This plate joins a robot's rolling drum to its forearm and holds two wrist motors. Datum: the forearm's root face, on the roll axis; places are (y, z).

- Pinion shafts at (-94.2, 25) and (-97, -25). Their wheels, 35.2 mm across, lie 2 to 12 mm behind the datum, and the shafts' ends reach 19 mm behind it. Round each shaft a bearing ring, 36.5 mm inside and 39.9 outside, must be pressed at the datum.
- Motors at (-71.9, 30.6) and (-74.7, -30.6), facing forward: 50 mm pilot, M5 screws on a 70 mm circle, pinion teeth 15 to 27 mm ahead of their faces.
- Forearm: nine M6 screws and two 6 mm pins.
- Drum: eight M5 threads and two 6 mm pins; its rim is the outline.
- A hose gland of 72 mm at (6, 10), with M4 screws at (-10.1, 49.9) and (22.1, -29.9).

The forearm brings 200 N m of bending and a 300 N m peak in roll. The gears run in grease. 60 a year.

Nearly every feature is a pocket or hole square to two flat faces, so the plate is milled from 6061-T6 in two set-ups, with the grease ports drilled from the side, and painted.

It is 28 mm thick. That puts the motor pinions' teeth 1 to 13 mm behind the datum, so they cover the wheels' full width. It also leaves 2 mm behind the shafts' ends and a 7 mm floor, which thins to 3 mm where the motor's recess, 4 mm deep, runs behind it. That is enough: neither shaft nor motor touches the floor there, and the forearm's bending can do without it. Beside the two pockets at least 50 mm of the plate's width, less screw holes, is solid through all 28 mm, and would bear the whole 200 N m at 200,000 / (50 × 28² / 6) = 31 MPa, while 6061-T6 yields at about 240.

Each wheel turns in a 36.5 mm pocket, 13.5 mm deep. The size does two jobs: it clears the teeth by 0.65 mm, and the face round it still presses most of the bearing ring. An 18 mm hole lets each motor's pinion through beside it, and takes about 45° out of that face.

The drum's screws are sunk 7 mm, so their heads lie below the face that the forearm sits on. The motors sit in 50 mm recesses in the rear face. Two M6 ports at the edge let the grease out.

The part in build123d (millimetres):

```python
"""Motor plate. x runs forward along the roll axis, and the datum, the forearm's root face, is x = 620."""

import math
from typing import NamedTuple
from build123d import *

DECK_HEIGHT, DECK_SLOPE = 465, 20
FOOT_AT, FOOT_TURN = (852, 228), 213
SHOULDER_OUT, SHOULDER_UP = 75, 425
ARM_LENGTH = 840
ELBOW_OFFSET = 215
J1 = -90
J2 = 4
J3 = -33
J4 = 11
DECK = Pos(0, 0, DECK_HEIGHT) * Rot(DECK_SLOPE, 0, 0)
BASE = DECK * Pos(*FOOT_AT) * Rot(0, 0, FOOT_TURN)
TURRET = BASE * Rot(0, 0, J1)
ARM = TURRET * Pos(SHOULDER_OUT, 0, SHOULDER_UP) * Rot(0, J2, 0)
ELBOW = ARM * Pos(0, 0, ARM_LENGTH) * Rot(0, -J3 - J2, 0)
GEARBOX = ELBOW * Pos(0, 0, ELBOW_OFFSET)
FOREARM = GEARBOX * Rot(J4, 0, 0)
PITCH = {3: 0.5, 4: 0.7, 5: 0.8, 6: 1, 8: 1.25, 10: 1.5, 12: 1.75, 14: 1, 16: 2, 20: 2.5}
CLEARANCE = {3: 3.4, 4: 4.5, 5: 5.5, 6: 6.6, 8: 9, 10: 11, 16: 18}
COUNTERBORE = {4: 8, 5: 10, 6: 11, 8: 15, 10: 18}
LEAD_IN = 0.5
SINK = 1.5
DRILL_POINT = 140
WAYS = {sign + axis: Vector(*(k * (axis == a) for a in "XYZ")) for axis in "XYZ" for sign, k in (("+", 1), ("-", -1))}
ALONG = {"+X": Rot(0, 90, 0) * Rot(0, 0, 90), "-X": Rot(0, -90, 0) * Rot(0, 0, 90), "+Y": Rot(-90, 0, 0), "-Y": Rot(90, 0, 0), "+Z": Rot(0, 0, 0), "-Z": Rot(180, 0, 0)}


def point(axis, u, v, level):
    """A point at level along the axis; u, v are y, z across X, x, z across Y, and x, y across Z."""
    return Vector(*{"X": (level, u, v), "Y": (u, level, v), "Z": (u, v, level)}[axis])


def points(axis, level, places):
    return [point(axis, u, v, level) for u, v in places]


def polar(radius, angle, centre=(0, 0)):
    return centre[0] + radius * math.cos(math.radians(angle)), centre[1] + radius * math.sin(math.radians(angle))


def circle_of(across, angles, centre=(0, 0)):
    return [polar(across / 2, a, centre) for a in angles]


def spaced(count, first=0):
    return [first + 360 * k / count for k in range(count)]


def grid(us, vs):
    return [(u, v) for u in us for v in vs]


def corners(u0, u1, v0, v1, radius):
    """The wheels of a rounded rectangle."""
    return [(u1 - radius, v0 + radius, radius), (u1 - radius, v1 - radius, radius), (u0 + radius, v1 - radius, radius), (u0 + radius, v0 + radius, radius)]


def oblong(across, along, corner):
    """The wheels of a rounded rectangle about the origin, or of a slot with round ends."""
    u, v = across / 2 - corner, along / 2 - corner
    return corners(-across / 2, across / 2, -along / 2, along / 2, corner) if min(u, v) > 0 else [(u, v, corner), (-u, -v, corner)]


def belt_arcs(wheels, inset=0):
    """Start, middle and end of each arc of a belt laid anticlockwise round wheels (u, v, radius; negative in a hollow corner)."""
    normals = [math.degrees(math.atan2(b[1] - a[1], b[0] - a[0]) - math.acos((a[2] - b[2]) / math.dist(a[:2], b[:2]))) for a, b in zip(wheels, wheels[1:] + wheels[:1])]
    arcs = []
    for (u, v, r), start, end in zip(wheels, normals[-1:] + normals, normals):
        sweep = (end - start) % 360 - 360 * (r < 0)
        arcs.append([polar(r - inset, start + sweep * k / 2, (u, v)) for k in range(3)])
    return arcs


def outline(axis, wheels, level, inset=0):
    if len(wheels) == 1:
        return Face(Wire.make_circle(wheels[0][2] - inset, Plane(point(axis, *wheels[0][:2], level), z_dir=WAYS["+" + axis])))
    arcs = [points(axis, level, arc) for arc in belt_arcs(wheels, inset)]
    return Face(Wire([e for a, b in zip(arcs, arcs[1:] + arcs[:1]) for e in (Edge.make_three_point_arc(*a), Edge.make_line(a[2], b[0]))]))


def prism(axis, wheels, start, end, mode=Mode.ADD):
    extrude(outline(axis, wheels, start), end - start, dir=WAYS["+" + axis], mode=mode)


def polygon(axis, places, level):
    return Face(Wire.make_polygon(points(axis, level, places)))


class Cut(NamedTuple):
    """A machined feature, cut from the side way, from its mouths down to depth. face, pocket and seat (a fit, with a lead-in) are round, and open already
    within core; strip (across, along) and recess (across, along, corner) are oblong; spot is flat-bottomed; drill, sink (with a coned mouth), tap and ream are holes;
    mouth chamfers the edge of a hole that is there."""
    kind: str
    way: str
    mouths: list
    size: float | tuple
    depth: float
    core: float = 0


def cut(kind, way, size, top, bottom, places=((0, 0),), core=0):
    return Cut(kind, way, points(way[1], top, places), size, abs(top - bottom), core)


def pilot_hole(feature):
    """Diameter and depth of the drill that opens a hole."""
    if feature.kind == "tap":
        return round(feature.size - PITCH[feature.size] + 0.01, 1), feature.depth + 2 * PITCH[feature.size]
    return (round(feature.size - (0.2 if feature.size < 13 else 0.5), 1), feature.depth + 1) if feature.kind == "ream" else (feature.size, feature.depth)


def cutter(feature):
    """What a feature takes away, with its mouth at the origin and its way along +z."""
    kind, _, _, size, depth, _ = feature
    if kind == "strip":
        return Solid.make_box(*size, depth, Plane((-size[0] / 2, -size[1] / 2, -depth)))
    if kind == "recess":
        return Solid.extrude(outline("Z", oblong(*size), 0), (0, 0, -depth))
    r = size / 2
    if kind == "mouth":
        return Solid.revolve(polygon("Y", [(r + depth + 1, 1), (r - 1, 1), (r - 1, -1 - depth)], 0), 360, Axis.Z)
    mouth = {"seat": LEAD_IN, "sink": SINK}.get(kind)
    side = [(r + mouth, 0), (r, -mouth)] if mouth else [(r, 0)]
    floor = [(r, -depth), (0, -depth)]
    if kind in ("drill", "tap", "ream"):
        d, deep = pilot_hole(feature)
        floor = [(r, -depth), *([(d / 2, -depth), (d / 2, -deep)] if kind != "drill" else []), (0, -deep - d / 2 / math.tan(math.radians(DRILL_POINT / 2)))]
    return Solid.revolve(polygon("Y", [(0, 0), *side, *floor], 0), 360, Axis.Z)


def machine(cuts):
    for feature in cuts:
        tool = cutter(feature)
        add([Pos(mouth) * ALONG[feature.way] * tool for mouth in feature.mouths], mode=Mode.SUBTRACT)


class Screws(NamedTuple):
    """A set of screws in a link's frame: their heads bear at seats and look toward way; grip is what they clamp."""
    frame: Location
    size: int
    length: int
    way: str
    seats: list
    grip: float
    head: str = "ISO4762"


def screws(frame, size, length, way, level, places, grip, head="ISO4762"):
    return Screws(frame, size, length, way, points(way[1], level, places), grip, head)


def passing(s, sunk=0, spot=0):
    """Clearance holes for the screws, with a counterbore or spot face from sunk above their seats."""
    seat = [Cut("spot", s.way, [p + WAYS[s.way] * sunk for p in s.seats], spot or COUNTERBORE[s.size], sunk)] if sunk else []
    return [*seat, Cut("drill", s.way, s.seats, CLEARANCE[s.size], s.grip + 4)]


def threaded(s, through=0):
    """Tapped holes for the screws: blind, or through a wall of that thickness."""
    depth = (through or s.length - s.grip) + 2 * PITCH[s.size] + 0.5 * bool(through)
    return [Cut("tap", s.way, mouths_of(s), s.size, depth)]


def mouths_of(s):
    """Where the screws leave what they clamp."""
    return [p - WAYS[s.way] * s.grip for p in s.seats]


def grease_way(plug, wall, sunk=3, bore=4):
    """The plug's spot face and thread, and the passage through the wall to the gears."""
    passage = [Cut("drill", plug.way, plug.seats, bore, wall + 2)] * (wall > 20)
    return [*passing(plug, sunk)[:-1], *threaded(plug, 0 if passage else wall), *passage]


class Gear(NamedTuple):
    """Involute spur teeth at 20 degrees from z = start to end; one tooth lies on +x."""
    module: float
    teeth: int
    shift: float
    start: float
    end: float

    @property
    def tip(self):
        return round(self.module * (self.teeth + 2 + 2 * self.shift), 2)


def centres(a, b):
    return a.module * (a.teeth + b.teeth) / 2


DOWEL = (6, 16)


class Motor(NamedTuple):
    flange: float  # IEC square flange
    plate: float
    pilot: float
    pilot_high: float
    bolt_circle: float
    bolt: int
    length: float  # without the cap
    cap: float
    shaft: float
    shaft_out: float
    rotor: float
    bearings: tuple  # front and rear: bore, outside, width
    brake: float


WRIST_MOTOR = Motor(60, 8, 50, 3, 70, 5, 118, 22, 10, 27, 32, ((15, 32, 9), (10, 26, 8)), 24)
MOTOR_PINION = Gear(1, 12, 0.4, -27, -15)  # cut on the wrist motor's shaft


def motor_bolts(m, centre=(0, 0), turned=0):
    return circle_of(m.bolt_circle, spaced(4, 45 + turned), centre)


DRUM_FRONT = 592
FOREARM_ROOT = 620
DRUM = [(0, 0, 66), (-89, 45, 34), (-89, -45, 34), (10, -56, 36)]
DRUM_BOLTS = [*circle_of(120, (-12, 38, 80)), polar(28, 135, DRUM[1][:2]), (-117, 0), polar(28, 225, DRUM[2][:2]), *circle_of(60, (262, 325), DRUM[3][:2])]
CONDUIT_HOLE = 72
CONDUIT_AT = (6, 10)
GLAND_EARS = circle_of(86, (112, 292))
DRIVE_GEAR = Gear(1, 34, -0.4, 0, 10)
HYPOID_OFFSET = 25
SHAFTS_AT, MESH_ANGLES = [(-94.2, HYPOID_OFFSET), (-97, -HYPOID_OFFSET)], (14, -14)
WRIST_MOTORS_AT = [polar(centres(DRIVE_GEAR, MOTOR_PINION), a, shaft) for shaft, a in zip(SHAFTS_AT, MESH_ANGLES)]
CAGE_ROOM_ACROSS = 36.5
ROOT_BOLTS, ROOT_FRONT = grid((-92, -76, -60), (-66, 66)) + grid((-48,), (-40, 0, 40)), FOREARM_ROOT + 12
ROOT_DOWELS, DRUM_DOWELS = grid((-112,), (-48, 48)), [(-117, -24), polar(60, 13)]
SHAFT_START = FOREARM_ROOT - 12
MOTOR_PLATE_SCREWS = screws(FOREARM, 5, 35, "+X", FOREARM_ROOT - 7, DRUM_BOLTS, FOREARM_ROOT - 7 - DRUM_FRONT)
WRIST_MOTOR_SCREWS = screws(FOREARM, 5, 16, "-X", DRUM_FRONT - WRIST_MOTOR.plate, [p for axis in WRIST_MOTORS_AT for p in motor_bolts(WRIST_MOTOR, axis)], WRIST_MOTOR.plate)
ROOT_SCREWS = screws(FOREARM, 6, 25, "+X", ROOT_FRONT, ROOT_BOLTS, ROOT_FRONT - FOREARM_ROOT)
GLAND_SCREWS = screws(FOREARM, 4, 12, "+X", FOREARM_ROOT + 4, [(CONDUIT_AT[0] + u, CONDUIT_AT[1] + v) for u, v in GLAND_EARS], 4, "ISO7380")
SPUR_PLUGS = screws(FOREARM, 6, 8, "-Y", DRUM[1][0] - DRUM[1][2], grid((FOREARM_ROOT - 8,), (-33, 33)), 0)
MOTOR_PLATE_CUTS = [
    cut("seat", "-X", WRIST_MOTOR.pilot, DRUM_FRONT, DRUM_FRONT + 4, WRIST_MOTORS_AT), *threaded(WRIST_MOTOR_SCREWS), cut("ream", "-X", DOWEL[0], DRUM_FRONT, DRUM_FRONT + 9, DRUM_DOWELS),
    cut("pocket", "+X", CONDUIT_HOLE, FOREARM_ROOT, DRUM_FRONT - 1, [CONDUIT_AT]), cut("pocket", "+X", CAGE_ROOM_ACROSS, FOREARM_ROOT, SHAFT_START - 1.5, SHAFTS_AT),
    cut("pocket", "+X", 24, SHAFT_START - 1.5, DRUM_FRONT + 7, SHAFTS_AT), cut("pocket", "+X", 18, FOREARM_ROOT, DRUM_FRONT + 3, WRIST_MOTORS_AT),
    *passing(MOTOR_PLATE_SCREWS, 7), *threaded(ROOT_SCREWS), *threaded(GLAND_SCREWS), cut("ream", "+X", DOWEL[0], FOREARM_ROOT, FOREARM_ROOT - 9, ROOT_DOWELS),
]
MOTOR_PLATE_PORTS = grease_way(SPUR_PLUGS, 14, 0)

with BuildPart() as plate:
    prism("X", DRUM, DRUM_FRONT, FOREARM_ROOT)
    machine(MOTOR_PLATE_CUTS + MOTOR_PLATE_PORTS)

result = plate.part
```
